The magnets of a small outrunner motor need a ring behind them that closes their magnetic circuit and holds them against spin. The motor drives a drone propeller at 30,000 rpm.

Fourteen arc magnets, alternately north and south, are glued inside. Each covers 21 degrees, is 7.6 mm long, weighs 0.24 g and has its inner face at 11.2 mm radius. They are about 1 mm thick, and give 1.14 T at that face. Above them, an aluminium bell enters the ring by 2.6 mm, overlaps the magnet ends by 1.5 mm, and is glued in. Below them, leave a land at least 1 mm high for balancing putty. The ring's lower edge must stay 1 mm above the motor's feet, which leaves 10 mm of height in all. Outside diameter: 28 mm at most.

It runs in open air, with dust and damp. We need 2,000 a year.

The ring must carry flux, so it is mild steel. Half of each magnet's flux goes each way round: 1.14 × 2.05 × 7.6 = 17.8 T mm². With a 1.2 mm wall and 9.8 mm height, the steel sees 17.8 / 11.8 = 1.5 T, below saturation. A 1 mm wall would reach 1.8 T and leak.

The bore is 24.4 mm, which leaves a thin glue line behind the magnets, and the outside is 26.8 mm. The height covers the bell's joint, the magnets and a 1.1 mm land for putty.

Spin is no problem. The magnets add about 5 MPa of hoop stress at 30,000 rpm and the ring's own mass about 13 MPa.

I turn it from tube, bore and outside in one chucking, so that the wall is even and little balancing is left. A small chamfer at the upper bore leads the bell in. Paint keeps off rust, but not in the bore: the bell has only 0.01 mm of room all round there and the magnets 0.02 mm, less than a coat of paint. I mask the bore, and when the magnets are glued in, a film of the same glue covers the steel left bare between and below them.

The model, in CadQuery:

```python
"""Flux ring."""

import cadquery as cq

BELL_D = 26.8
FLUX_H = 9.8
FLUX_WALL = 1.2  # carries the magnets' flux under the steel's knee
FLUX_BORE = BELL_D - 2 * FLUX_WALL
LEAD_IN = 0.3

ring = (
    cq.Workplane("XY")
    .circle(BELL_D / 2)
    .circle(FLUX_BORE / 2)
    .extrude(FLUX_H)
    .faces(">Z")
    .edges(cq.selectors.RadiusNthSelector(0))
    .chamfer(LEAD_IN / 2)
    .faces("<Z")
    .edges(cq.selectors.RadiusNthSelector(-1))
    .chamfer(LEAD_IN)
)

result = ring
```
